A small upright slide needs a cap on its top end, which closes it and carries the buffers that catch it when it falls. The catch brings 4.5 kN, pushing the cap away from the slide.

Heights count from the back of the fixed base, widths from the middle. The slide is 60 mm wide, its outer face is at 80 mm, and its 9 mm skirts reach down to 36 mm. M4 threads 13 mm deep lie at ±13/76 and ±25/43. The base's hump, 40 mm wide and 51 mm high, with 5 mm chamfers along its upper edges, passes under the cap without touching. Two push-in buffers, 12 mm across and 13 mm long, sit at ±12.5/60 and must stand 7 mm proud towards the slide. 150 a year, for dry halls.

The four screws share the blow almost evenly, because the buffers sit about midway between the two rows: roughly 1.2 kN each. M4 of class 12.9 has a proof load of 8.5 kN.

The cap is milled from 6061-T6 plate, 10 mm thick. Buffer seats 6 mm deep leave a 4 mm floor, which sees 2,250/(π × 12 × 4) = 15 MPa in shear. The outline follows the slide, with an opening that clears the hump by 1 mm at the top and sides.

An 8 mm counterbore at height 76 would just touch the top edge, and one at ±25 the leg's inner edge. So all four heads lie in open notches, 4.5 mm deep, which sinks them below the face and leaves 5.5 mm under them.

The part in build123d (millimetres):

```python
"""Small slide cap."""

import math
from collections import namedtuple
from types import SimpleNamespace
from build123d import *

PITCH = {3: 0.5, 4: 0.7, 5: 0.8, 6: 1, 8: 1.25, 10: 1.5, 12: 1}  # ISO 261: coarse, but M12 fine
CLEARANCE = {4: 4.5, 5: 5.5, 6: 6.6, 8: 9, 10: 11}  # ISO 273 medium
COUNTERBORE = {4: 8, 5: 10, 6: 11, 10: 18}  # DIN 974
EDGE_CHAMFER = 1.5
CAP_THICKNESS = 10
Buffers = namedtuple("Buffers", "piece d seat proud at")  # at: x and z of each pair
BIG_BUFFERS = Buffers("Buffer", 18, 6, 14, ((22, 72),))  # a pair takes 35 J at half its height, with 10 kN
SMALL_CAP_BUFFERS = Buffers("Small cap buffer", 12, 6, 7, ((12.5, 60),))  # a pair takes 8 J at half its height, with 4.5 kN
SMALL_PLATE_BUFFERS = Buffers("Small plate buffer", 8, 7, 3, ((21.5, 16), (16, 42.5)))  # the four stand round the rod, and take the 4 J of the empty slide as it rises
BIG = SimpleNamespace(
    width=80, height=112, grid=60, thread=8, screw=5,
    fin_top=38, grooves=((13, 18), (22, 26), (30, 34)), groove_depth=7,
    hump=62, hump_top=59, lip=5, lip_depth=2, seat_z=58,
    pockets=(85, 145, 205), pocket_d=14, mount_length=20, key_way=7,
    skirt_z=40, skirt=10, wall=5.5, bulb_top=51, web=14, rib=26, chamber=(32, 6),  # inside of the slide
    cap_gap=2, cap_radius=3.5,
    end_screws=((6, 32, 105), (4, 35, 47)), dowel=(4, 12, 23, 105),  # size, x, z; dowel: size, length, x, z
    plate_buffers=BIG_BUFFERS, cap_buffers=BIG_BUFFERS, home=10, reserve=2,  # home: how far the slide stands out on its front buffers; reserve: from each end of the stroke to the buffers
    motor_z=29, stator_d=48, stator_length=410, winding_length=360, slot=42, slot_depth=18, socket_drop=30,
    rod_d=28, rod_flats=24, rod_thread=10, rod_screw_length=35, washer=(21, 6), washer_room=24,  # DIN 6319 washer pair
    clamp=(67, 24, 6), keeper=(67, 14, 6), clamp_screw=(5, 16, 27),  # width, length, corner radius; screw: size, length, x
    rail=(20, 15.5), rail_margins=(7, 7), rail_screw=(5, 16), rail_recess=(9.5, 8.5), guide_height=28,  # profile rail of size 20
    carriage=(59, 67, 22), carriage_body=40, carriage_flange=9, carriage_holes=(49, 32), carriages=(58, 232), carriage_screw=(5, 20),
    stop=(62, 20, 25), stop_gap=(24, 13), stop_groove=3, stop_holes=(49, (-5, 5)), stop_screw=(5, 35),
)
SMALL = SimpleNamespace(
    width=60, height=80, grid=48, thread=6, screw=4,
    fin_top=35, grooves=((13, 17), (20, 24), (27, 31)), groove_depth=5,
    hump=40, hump_top=51, hump_chamfer=5, seat_z=47,
    pockets=(25, 73, 121, 169), pocket_d=12, mount_length=18, key_way=4.5,
    skirt_z=36, skirt=9, wall=11, bulb_top=56, web=9, rib=20,  # inside of the slide
    cap_gap=1, cap_radius=5,
    end_screws=((4, 13, 76), (4, 25, 43)), dowel=(3, 10, 25, 65),
    plate_buffers=SMALL_PLATE_BUFFERS, cap_buffers=SMALL_CAP_BUFFERS, home=SMALL_PLATE_BUFFERS.proud, reserve=1,  # its front buffers meet the base's end
    motor_z=26, stator_d=37, stator_length=216, winding_length=120, slot=30, slot_depth=16, socket_drop=26,
    rod_d=20, rod_flats=17, rod_thread=8, rod_screw_length=30, washer=(17, 5), washer_room=20,  # DIN 6319 washer pair
    clamp=(53, 20, 6), keeper=(53, 10, 4), clamp_screw=(4, 12, 21.5),
    rail=(15, 12.5), rail_margins=(2, 10), first_rail_screw=26, rail_screw=(4, 16), rail_recess=(7.5, 5.3), guide_height=24,  # profile rail of size 15
    carriage=(34, 70, 19.5), carriage_holes=(26, 36), carriages=(34.5,), carriage_screw=(4, 10), carriage_floor=4,  # the long carriage
    stop=(36, 10, 20), stop_gap=(17, 12), stop_groove=1.5, stop_holes=(28, (1,)), stop_screw=(4, 30),
)
REAR = (0, 1, 0)
FRONT = (0, -1, 0)
ON_FACE = (Align.CENTER, Align.CENTER, Align.MAX)
SIDES = (-1, 1)
Holes = namedtuple("Holes", "kind name way at d depth through", defaults=(False,))
Notches = namedtuple("Notches", "name way runs width depth")


def pilot_depth(holes):
    """A blind thread is drilled two pitches deeper."""
    return holes.depth + (0 if holes.through else 2 * PITCH[holes.d])


def drill(features):
    """Cuts sets of holes and notches into the part that is being built."""
    for holes in features:
        if isinstance(holes, Notches):
            for start, end in holes.runs:
                run = Vector(end) - Vector(start)
                plane = Plane(Vector(start) + run / 2, run, holes.way)
                extrude(plane * slot(run.length + holes.width, holes.width), holes.depth, -Vector(holes.way), mode=Mode.SUBTRACT)
            continue
        with Locations(*(Plane(point, z_dir=holes.way).location for point in holes.at)):
            if holes.kind == "countersink":
                Cone(0, holes.d / 2, holes.d / 2, align=ON_FACE, mode=Mode.SUBTRACT)
            else:
                Cylinder(holes.d / 2, holes.depth, align=ON_FACE, mode=Mode.SUBTRACT)
            if holes.kind == "tap" and not holes.through:
                Cylinder(tap_drill(holes.d) / 2, pilot_depth(holes), align=ON_FACE, mode=Mode.SUBTRACT)
            elif holes.kind == "ream":  # the drill's point
                with Locations((0, 0, -holes.depth)):
                    Cone(0, holes.d / 2 - 0.1, 0.3 * holes.d, align=ON_FACE, mode=Mode.SUBTRACT)


def tap_drill(d):
    return round(d - PITCH[d] + 0.01, 1)


def slot(length, width):
    with BuildSketch() as sketch:
        SlotOverall(length, width)
    return sketch.sketch


def outline(corners):
    """A sketch through corners (u, v) or (u, v, radius)."""
    with BuildSketch() as sketch:
        Polygon(*(corner[:2] for corner in corners), align=None)
        for radius in sorted({corner[2] for corner in corners if len(corner) > 2}):
            spots = [corner[:2] for corner in corners if corner[2:] == (radius,)]
            fillet([v for v in sketch.vertices() if any(math.dist((v.X, v.Y), spot) < 1e-6 for spot in spots)], radius)
    return sketch.sketch


def prism(corners, y0, y1, mode=Mode.ADD):
    """Extrudes an outline in x and z from y0 to y1, in the part that is being built."""
    extrude(Plane.XZ.offset(-y0) * outline(corners), y1 - y0, REAR, mode=mode)


def symmetric(right):
    """The whole of an outline from its right half."""
    return [*right, *((-corner[0], *corner[1:]) for corner in reversed(right))]


def pairs(x, y, zs):
    """Points left and right in an end face."""
    return [(side * x, y, z) for z in zs for side in SIDES]


def sunk_screws(name, way, points, size, thickness, sunk=None):
    """Clearance holes with counterbores for cap screws."""
    return [Holes("counterbore", name, way, points, COUNTERBORE[size], sunk or size + 0.5), Holes("drill", name, way, points, CLEARANCE[size], thickness, True)]


def top_corner(size):
    return [(size.width / 2, size.height - EDGE_CHAMFER), (size.width / 2 - EDGE_CHAMFER, size.height)]


def end_screw_features(size, pattern, way, y, thickness, cap=False):
    """Holes for the screws in a slide's end. Heads that come too near an edge lie in open notches."""
    features = []
    for k, (d, x, z) in enumerate(pattern):
        points = pairs(x, y, [z])
        recess, hole = sunk_screws("end screws", way, points, d, thickness)
        if size is SMALL and k == 0:
            recess = Notches("notches for the end screws", way, [((px, y, pz + 2 * d), (px, y, pz)) for px, _, pz in points], recess.d, recess.depth)
        elif k == 1 and (cap or size is BIG):
            runs = [((side * (x + 2 * d + 1), y, z), (side * (x - d * cap), y, z)) for side in SIDES]
            recess = Notches("notches for the skirt screws", way, runs, recess.d, recess.depth)
        features += [recess, hole]
    return features


def buffer_seats(way, buffers):
    return Holes("counterbore", "buffer seats", way, [point for x, z in buffers.at for point in pairs(x, 0, [z])], buffers.d, buffers.seat)


def cap_outline(size):
    inside, beside = size.width / 2 - size.skirt, size.hump / 2 + 1
    step = [(beside, size.bulb_top + beside - inside, size.cap_radius), (inside, size.bulb_top)] if inside < beside else []  # under the hump's lip
    return symmetric([(beside, size.hump_top + size.cap_gap, size.cap_radius), *step, (inside, size.skirt_z), (size.width / 2, size.skirt_z), *top_corner(size)])


def cap_features(size):
    return [*end_screw_features(size, size.end_screws, REAR, CAP_THICKNESS, CAP_THICKNESS, cap=True), buffer_seats(FRONT, size.cap_buffers)]


size = SMALL

with BuildPart() as cap:
    prism(cap_outline(size), 0, CAP_THICKNESS)
    drill(cap_features(size))

result = cap.part
```
